Job: close the inner face of a toaster lid's hollow handle and keep the latch in its seats. Positions in mm from the hot plates' centre (x, y back, d into the lid from the plane where the plates meet).

- The handle's walls are arcs about (0, -27), with inner faces at radius 111.3 and 93.7. A notch for the latch interrupts them; its walls' far faces lie at x ±20.7. The cover's face lies at d 1.
- On the plates' side, the hand hole's wall has its inner face on an arc of radius 127.8 about (0, 49), with round ends of radius 15.7 about (±52.8, -84.4). Behind it the handle is open to the hot plate, whose front edge lies at y -62.
- Latch trunnions, 4 mm, at y -130, d 7, from x ±18.3 to ±21.7, in slots 4.8 wide at their mouth. They pull toward the cover with 50 N each.
- Screw bosses, for 2.9 mm screws: (±83, -79) and (±33.5, -123.5), d 5.2.
- Free posts: (±50, -116), d 4.9.
- The plate's tabs at (±83, -66.5), with their near face at d 6.5, must be held down but free to slide.
- The plate runs at about 200 °C.
- 200,000 a year.

The cover holds down the tabs of a 200 °C plate and is handled, so it is compression moulded in phenolic: a flat arch 2.2 mm thick, 0.2 mm clear of the handle's walls, with everything drawing one way.

Two fingers reach into the trunnion slots and stop 0.1 mm short of the trunnions. The latch's 50 N acts about 15 mm from the nearest screw, a moment of 740 N·mm. The flat arch alone would be thin for that, so a beam 14 mm wide follows the grip on each side, 3.9 mm thick with two ribs that make it 7.5 mm deep. Its section modulus at the screw is about 50 mm³, which gives 15 MPa. The beam runs on past the screw and bears on the post, so it can't tilt about the screw.

Pegs end 0.2 mm above the plate's tabs, which can slide as the plate warms. The screw heads sit in recesses 2.4 mm deep.

CAD program (CadQuery, mm):

```python
"""Lid cover. The origin is the brief's, but z points out of the lid: a depth d lies at z = -d."""

from math import radians, sqrt, tan
import cadquery as cq

FACE, SKIRT = 1, 8.5
WALL, DRAFT, PLAY = 2.2, 1, 0.2
FRONT_R = 113.5
FRONT_Y = -27
GRIP_R, HOLE_R, HOLE_Y, HOLE_END_R = 91.5, 130, -81, 13.5
STEP_Y = -62.6
NOTCH_X, NOTCH_Y = 18.5, -124
ROOT_SCREW, GRIP_SCREW = (83, -79), (33.5, -123.5)
HANDLE_SCREWS = [(side * x, y) for side in (-1, 1) for x, y in (ROOT_SCREW, GRIP_SCREW)]
SEAT_D, SEAT_DEPTH, COVER_BOSS_D, COVER_BOSS_H = 6.4, 2.4, 9.5, 4.2
CLEAR_D = 3.4
LATCH_Y = -130
LATCH_DEPTH = 7
TRUNNION_D = 4
FINGER_L = 6
FINGER_DEPTH = LATCH_DEPTH - (TRUNNION_D + PLAY) / 2
BEAM_R = 109.2
BEAM_W = 14
BEAM_END = 55
BEAM_RIB_DEPTH = 8.5
TAB_X = 83
TAB_Y = -66.5
TAB_T = 2
PEG_D = 5


def level(depth):
    return cq.Workplane("XY", origin=(0, 0, -depth))


def pair(x, *rest):
    return [(-x, *rest), (x, *rest)]


def lean(height):
    """How far a drafted side moves over the given height."""
    return height * tan(radians(DRAFT))


def cones(points, tip_r, root_r, height):
    """Cones that hang from the face."""
    return cq.Workplane("XY").newObject([
        cq.Solid.makeCone(root_r, tip_r, height, cq.Vector(x, y, -FACE), cq.Vector(0, 0, -1))
        for x, y in points
    ])


def hand_hole(depth, grow):
    """The crescent between the grip and the handle's root, with round ends."""
    grip_r, hole_r, end_r = GRIP_R + grow, HOLE_R - grow, HOLE_END_R + grow
    hole_y = HOLE_Y + HOLE_R
    # The round ends touch both arcs
    a, b = GRIP_R - HOLE_END_R, HOLE_R + HOLE_END_R
    y = (a**2 - b**2 + hole_y**2 - FRONT_Y**2) / (2 * (hole_y - FRONT_Y))
    x = sqrt(a**2 - (y - FRONT_Y) ** 2)
    grip_x, grip_y = x * grip_r / a, FRONT_Y + (y - FRONT_Y) * grip_r / a
    root_x, root_y = x * hole_r / b, hole_y + (y - hole_y) * hole_r / b
    return (
        level(depth)
        .moveTo(-grip_x, grip_y)
        .threePointArc((0, FRONT_Y - grip_r), (grip_x, grip_y))
        .threePointArc((x + end_r, y), (root_x, root_y))
        .threePointArc((0, hole_y - hole_r), (-root_x, root_y))
        .threePointArc((-x - end_r, y), (-grip_x, grip_y))
        .close()
        .val()
    )


def bands(radius, width, start, height):
    """Two drafted arcs that follow the grip, from either side of the notch outward."""
    inner, inset = radius - width, lean(height)
    ring = (
        cq.Workplane("XZ", origin=(0, FRONT_Y, -FACE))
        .polyline([(inner, 0), (radius, 0), (radius - inset, -height), (inner + inset, -height)])
        .close()
        .revolve(360, (0, 0, 0), (0, 1, 0))
    )
    sides = (
        level(FACE)
        .pushPoints(pair((start + BEAM_END) / 2, FRONT_Y - FRONT_R / 2))
        .rect(BEAM_END - start, FRONT_R)
        .extrude(-height, taper=DRAFT)
    )
    return ring.intersect(sides)


gap = WALL + PLAY

# The plate: a round front with a straight back, open for the hand and the latch
plate_r = FRONT_R - gap
back = (
    level(FACE)
    .center(0, STEP_Y - FRONT_R)
    .rect(2 * FRONT_R, 2 * FRONT_R)
    .extrude(-WALL, taper=DRAFT)
)
hole = cq.Solid.makeLoft([hand_hole(FACE, gap), hand_hole(FACE + WALL, gap + lean(WALL))], True)
notch_x = NOTCH_X + gap
notch = (
    cq.Workplane("XZ", origin=(0, NOTCH_Y, -FACE))
    .polyline([
        (-notch_x, 0),
        (notch_x, 0),
        (notch_x + lean(WALL), -WALL),
        (-notch_x - lean(WALL), -WALL),
    ])
    .close()
    .extrude(20, both=True)
)
arch = (
    cones([(0, FRONT_Y)], plate_r - lean(WALL), plate_r, WALL)
    .intersect(back)
    .cut(cq.Workplane(obj=hole))
    .cut(notch)
)

arch = arch.union(cones(HANDLE_SCREWS, COVER_BOSS_D / 2 - 0.2, COVER_BOSS_D / 2, COVER_BOSS_H))
# the plate's tabs slide under these pegs as it warms
arch = arch.union(cones(pair(TAB_X, TAB_Y), PEG_D / 2, PEG_D / 2 + 0.2, SKIRT - TAB_T - PLAY - FACE))

# Fingers shut the trunnions in. Each leads the latch's pull into a ribbed beam, which runs past its screw to a post
fingers = (
    level(FACE)
    .pushPoints(pair(NOTCH_X + PLAY + FINGER_L / 2, LATCH_Y))
    .rect(FINGER_L, TRUNNION_D + PLAY)
    .extrude(FACE - FINGER_DEPTH, taper=DRAFT)
)
arch = arch.union(fingers)
arch = arch.union(bands(BEAM_R, BEAM_W, NOTCH_X + gap + PLAY, FINGER_DEPTH - FACE))
for r in (BEAM_R, BEAM_R - BEAM_W + WALL):
    arch = arch.union(bands(r, WALL, NOTCH_X + gap + 2, BEAM_RIB_DEPTH - FACE))

arch = arch.cut(cones(HANDLE_SCREWS, SEAT_D / 2 - 0.15, SEAT_D / 2, SEAT_DEPTH))
arch = arch.cut(cones(HANDLE_SCREWS, CLEAR_D / 2, CLEAR_D / 2 + 0.15, COVER_BOSS_H))

result = arch
```
